A 75 kg shop robot rolls on four bought swivel casters that are too short for its chassis. This part fills the gap above each one.

- Datum: the swivel axis, at floor level.
- Above: the chassis plate's flat underside at 120 mm, with four M6 threads on a 47 mm square.
- Below: the caster's 60 mm square plate, its top at 100 mm, with clearance holes on the same square. Long M6 screws come up through it.
- At one of the four places, the head of another M6 screw hangs from the chassis plate on the axis, 10 mm across and 6 mm high. All risers must interchange.
- Load: 400 N down, up to 24 mm off the axis.
- All four casters must stand equally high.
- Floors are mopped wet.
- 800 a year.

The gap is 20 mm, and flat steel bar is sold in that thickness. So I saw 60 mm lengths from bright 60 × 20 S235 bar and leave the drawn faces as they are: they set the height, and nothing needs facing.

A solid block carries the off-centre load over the caster's whole plate. Four loose spacers would leave the plate to bend between its screws, and would be fiddly to hold overhead.

Four 6.6 mm holes pass the M6 screws, with 3.2 mm of metal left to the edges. A 13 mm bore through the middle takes the hanging screw head with 1.5 mm to spare all round. Every riser gets it, so there is only one part to stock, and either face may be up. The blocks are tumbled to take off the saw burr and zinc plated against mop water.

The model, in OpenSCAD:

```openscad
// Caster riser. The origin is on the swivel axis at the block's underside, 100 mm above the floor; z is up.

$fn = 96;

CLEAR_M6 = 6.6;
CASTER_PLATE = 60;
CASTER_HOLES = 47;
RISER = 20;
RISER_BORE = 13;  // room for the screw head that hangs from the chassis plate
eps = 0.01;

module four(w) {
    for (i = [-1, 1], j = [-1, 1])
        translate([i * w / 2, j * w / 2, 0])
            children();
}

module bore(d, z0, z1) {
    translate([0, 0, z0 - eps])
        cylinder(d = d, h = z1 - z0 + 2 * eps);
}

difference() {
    translate([-CASTER_PLATE / 2, -CASTER_PLATE / 2, 0])
        cube([CASTER_PLATE, CASTER_PLATE, RISER]);
    bore(RISER_BORE, 0, RISER);
    four(CASTER_HOLES)
        bore(CLEAR_M6, 0, RISER);
}
```
